- Shields a spring-loaded release band from hands and tools. Datum: the band's mid-plane and axis; angles from +x.
- It lies on a shelf 25 mm below the plane, of 185 mm radius. Posts and bolt catchers clamp it there with M4 screws at (151, ±22), (75, 132) and (−46, 139), and the same half a turn on.
- The opened band reaches 159 mm radius and 12 mm above the plane.
- Run a barrier round it from 150° to 298°, higher than the band, with openings where rods, catchers and leads pass. Carry it on to 342° at least 5 mm above the plane. Leave the rest open for access.
- Rod heads of 14 mm diameter on the plane at 0° and 180° move out to 196 mm radius.
- Catchers at 54° and 234° reach 185 mm radius with their plugs, and 13 mm above the plane. Firing leads leave at 74° and 254°.
- An M4 earth screw is wanted at 336°.
- One a year.

A dish that widens upward clears the opening band and still stands on the shelf. It is spun whole from 2 mm 5052 sheet and then cut down on the router, because a full dish keeps its shape on the mandrel and one with gaps would not.

The flat flange runs from 134 to 163 mm radius and takes the clamping screws. The side slopes out to 190 mm and ends in an upright lip 32 mm above the plane.

One window from 172° to 188° lets the rod out; another from 224° to 258° clears the catcher and the lead. Both stop at 187 mm radius, so about 14 mm of rim runs on above them and ties the tall side together. From 298° to 342° the wall is cut to 10 mm, and beyond that only the flange remains.

The second window ends 4° past the lead, which leaves at 254°. Run on to 290°, it would leave some 110 mm where nothing passes, open from the shelf to 16 mm above the plane, so a hand could reach the band.

The upright cut at 187 mm radius alone would leave the rim's lower edge as a 30° blade, just where hands fit the catcher's plug and the lead. So it is filed to a flat 1 mm wide. All other cut edges are broken by 0.3 mm: the rim's top and the bore on the lathe, the rest by hand with a scraper after routing, which isn't drawn.

CAD program (build123d, mm):

```python
"""Band guard."""

from functools import cache
from math import atan, cos, degrees, radians, sin, tan
from typing import NamedTuple
from build123d import *

PAIR = (0, 180)
SHELF_TOP = -25
BAND_BOLT_Y = 139
POST_SCREW_AT = (151, 22)
CATCHER_X = 68
RAIL_END = -58
CATCHER_SCREWS = [(CATCHER_X + 7, BAND_BOLT_Y - 7), (RAIL_END + 12, BAND_BOLT_Y)]
GUARD_T, GUARD_RADII, GUARD_TOP, GUARD_LIP, GUARD_FLAT_R = 2, (134, 163, 190), 32, 9, 158
GUARD_TALL, GUARD_LOW, GUARD_LOW_TOP, GUARD_WINDOW, GUARD_WINDOW_R = (150, 298), 342, 10, (224, 258), 187
GUARD_STUD_AZIMUTH, GUARD_STUD_Z = -24, -7
SHEET_EDGE_BREAK, GUARD_RIM_EDGE = 0.3, 1  # on the turned edges, and the flat filed on the rim over the windows; routed edges are broken by hand
UP, DOWN = (0, 0, 1), (0, 0, -1)


class Bore(NamedTuple):
    """A hole from its mouth inward. kind: drill, ream, tap, flat (flat-bottomed) or spot (a 90 degree dimple)."""
    at: tuple
    along: tuple
    d: float
    depth: float
    kind: str = "drill"
    blind: bool = False
    pitch: float = 0
    lead: float = 0  # chamfer at the mouth

    @property
    def core_depth(self):
        return self.depth + (3 * self.pitch if self.blind else 0)


def polar(r, azimuth, *z):
    return (r * cos(radians(azimuth)), r * sin(radians(azimuth)), *z)


def turn(point, azimuth):
    """The point turned about Z."""
    c, s = polar(1, azimuth)
    return (point[0] * c - point[1] * s, point[0] * s + point[1] * c, *point[2:])


def upright(r, angle, y):
    """A point in an XZ plane, at an angle up from +x."""
    x, z = polar(r, angle)
    return (x, y, z)


def outline(points, plane=Plane.XY):
    """A closed sketch through (u, v) corners; (u, v, radius) is rounded."""
    with BuildSketch(plane) as sketch:
        corners = [p[:2] for p in points]
        area = sum(a[0] * b[1] - b[0] * a[1] for a, b in zip(corners, corners[1:] + corners[:1]))
        Polygon(*(corners if area > 0 else corners[::-1]), align=None)
        for point in points:
            if len(point) == 3:
                fillet(sketch.vertices().sort_by_distance((*point[:2], 0))[0], point[2])
    return sketch.sketch


def half_section(points):
    """The (r, z) profile of a round piece, to be revolved about Z."""
    return outline(points, Plane.XZ)


def beside(line, gap):
    """The open line moved to its right by gap."""
    ways = [Vector(b[0] - a[0], b[1] - a[1]).normalized() for a, b in zip(line, line[1:])]
    moved = []
    for point, before, after in zip(line, ways[:1] + ways, ways + ways[-1:]):
        mitre = (before + after) * (gap / (1 + before.dot(after)))
        moved.append((point[0] + mitre.Y, point[1] - mitre.X))
    return moved


def sheet_section(line, thickness, radius):
    """Corners of a sheet that lies to the right of the line, with an inside radius at each bend."""
    other = beside(line, thickness)
    near, far = [line[0]], [other[0]]
    for a, b, c, twin in zip(line, line[1:], line[2:], other[1:]):
        left = (b[0] - a[0]) * (c[1] - b[1]) > (b[1] - a[1]) * (c[0] - b[0])
        near.append((*b, radius if left else radius + thickness))
        far.append((*twin, radius + thickness if left else radius))
    return near + [line[-1], other[-1]] + far[::-1]


def sector(r, start, end):
    """Corners of a wedge that covers a circle of radius r between two azimuths."""
    return [(0, 0), *(polar(1.5 * r, start + (end - start) * k / 4) for k in range(5))]


def cut_holes(bores):
    """Cuts the holes in the part that is being built."""
    cutters = []
    for bore in bores:
        r, core = bore.d / 2, (bore.d - bore.pitch) / 2
        if bore.kind == "spot":
            profile = [(0, 0), (r, 0), (0, r)]
        else:
            mouth = [(r + bore.lead, -0.3), (r + bore.lead, 0), (r, bore.lead)] if bore.lead else [(r, -0.3)]
            end = bore.depth + (0 if bore.blind else 0.3)
            below = [(core, end), (core, bore.core_depth), (0, bore.core_depth)] if bore.blind and bore.pitch else [(0, end)]
            profile = [(0, -0.3), *mouth, (r, end), *below]
        cutters.append(Plane(bore.at, z_dir=bore.along).location * round_cutter(tuple(profile)))
    add(cutters, mode=Mode.SUBTRACT)


@cache
def round_cutter(profile):
    return Solid.revolve(Face(Wire.make_polygon([(r, 0, z) for r, z in profile])), 360, Axis.Z)


GUARD_FLOOR = SHELF_TOP + GUARD_T
POST_SCREWS = [(POST_SCREW_AT[0], side * POST_SCREW_AT[1]) for side in (-1, 1)]
GUARD_LINE = [(GUARD_RADII[0], GUARD_FLOOR), (GUARD_RADII[1], GUARD_FLOOR), (GUARD_RADII[2], GUARD_TOP - GUARD_LIP), (GUARD_RADII[2], GUARD_TOP)]
GUARD_SLOPE = degrees(atan((GUARD_TOP - GUARD_LIP - GUARD_FLOOR) / (GUARD_RADII[2] - GUARD_RADII[1])))
GUARD_STUD_HOLE = Bore(polar(GUARD_RADII[1] + (GUARD_STUD_Z - GUARD_FLOOR) / tan(radians(GUARD_SLOPE)), GUARD_STUD_AZIMUTH, GUARD_STUD_Z),  # for an earth lead on the ground
                       turn(upright(1, GUARD_SLOPE - 90, 0), GUARD_STUD_AZIMUTH), 4.5, GUARD_T)
GUARD_SCREWS = [turn(p, a) for a in PAIR for p in POST_SCREWS + CATCHER_SCREWS]
GUARD_HOLES = [Bore((*p, GUARD_FLOOR), DOWN, 4.5, GUARD_T) for p in GUARD_SCREWS]


def guard_cutout(start, end, outer):
    with BuildSketch() as cutout:
        Circle(outer)
        Circle(GUARD_FLAT_R, mode=Mode.SUBTRACT)
        add(outline(sector(outer, start, end)), mode=Mode.INTERSECT)
        fillet(cutout.vertices(), 7)
    return cutout.sketch


GUARD_CUTOUTS = [(*GUARD_WINDOW, GUARD_WINDOW_R), (172, 188, GUARD_WINDOW_R), (GUARD_LOW, GUARD_TALL[0] + 360, GUARD_RADII[2] + 16)]
GUARD_WINDOW_TOP = GUARD_FLOOR + (GUARD_WINDOW_R + GUARD_RIM_EDGE - GUARD_RADII[1]) * tan(radians(GUARD_SLOPE)) - GUARD_T / cos(radians(GUARD_SLOPE))  # height of the filed flat


@cache
def make_band_guard():
    """A dish round the band: tall on one side, with an upright lip and a window for the bolt, and cut down to its flange on the other."""
    with BuildPart() as guard:
        section = [p if len(p) == 3 else (*p, SHEET_EDGE_BREAK) for p in sheet_section(GUARD_LINE, GUARD_T, 2 * GUARD_T)]
        revolve(half_section(section), Axis.Z)
        *windows, low_side = GUARD_CUTOUTS
        extrude(guard_cutout(*low_side), 2 * GUARD_TOP, both=True, mode=Mode.SUBTRACT)
        for start, end, outer in windows:
            for r, way in ((GUARD_RADII[2], DOWN), (outer, UP)):  # the whole wall under the filed flat, and the upright cut over it
                extrude(Pos(0, 0, GUARD_WINDOW_TOP) * guard_cutout(start, end, r), 2 * GUARD_TOP, dir=way, mode=Mode.SUBTRACT)
        extrude(outline(sector(GUARD_RADII[2], GUARD_TALL[1], GUARD_LOW + 10), Plane.XY.offset(GUARD_LOW_TOP)), GUARD_TOP, mode=Mode.SUBTRACT)
        cut_holes([*GUARD_HOLES, GUARD_STUD_HOLE])
    return guard.part


result = make_band_guard()
```
